Design the plate that holds the end of a leaf spring pack against its seat in a vibrating conveyor.

- The pack is two leaves, 22 mm wide, with a shim between them, 2.1 mm thick in all.
- The seat covers the last 14 mm of the pack. Its edge sets the springs' free length of 34 mm, and so the machine's frequency.
- Two M4 threads in the seat, 11 mm apart across the pack, lie in the middle of those 14 mm.
- The pack bends by ±0.35 mm at 55 Hz, 4,000 hours a year, and turns on the clamped end with 0.7 Nm.
- The next pack lies alongside, 26 mm from centre to centre, and moves the other way.
- 2,400 plates a year, for upper and lower ends alike.

The plate's edge has to press on the leaf exactly where the seat ends; otherwise the free length grows and the frequency drops. Half a millimetre more on 34 mm would already cost about 2%. So the plate copies the clamped area, 22 x 14 mm, and leaves 4 mm to the neighbouring pack.

Thickness keeps that edge down. The 0.7 Nm, taken over the 7 mm from screws to edge, is 100 N. Between and beside the two 4.5 mm holes 13 mm of width remain, and at 4 mm thick the stress there is 700/34.7 = 20 MPa. Plain S235 is ample at that level.

It is a flat laser-cut blank with 1 mm corners, tumbled so that no burr digs into the leaf, and blackened against rust. Being symmetrical, it can't be fitted the wrong way round.

The model, in build123d:

```python
"""Spring clamp."""

from build123d import *

LEAF_W = 22
LEAF_HOLES = 11
CLAMP_H = 14
CLAMP_T = 4
CLEAR = {3: 3.4, 4: 4.5, 5: 5.5, 6: 6.6, 8: 9}
CUT = Mode.SUBTRACT
thickness = CLAMP_T

with BuildPart() as plate:
    with BuildSketch():
        RectangleRounded(LEAF_W, CLAMP_H, 1)
        with GridLocations(LEAF_HOLES, 0, 2, 1):
            Circle(CLEAR[4] / 2, mode=CUT)
    extrude(amount=thickness)

result = plate.part
```
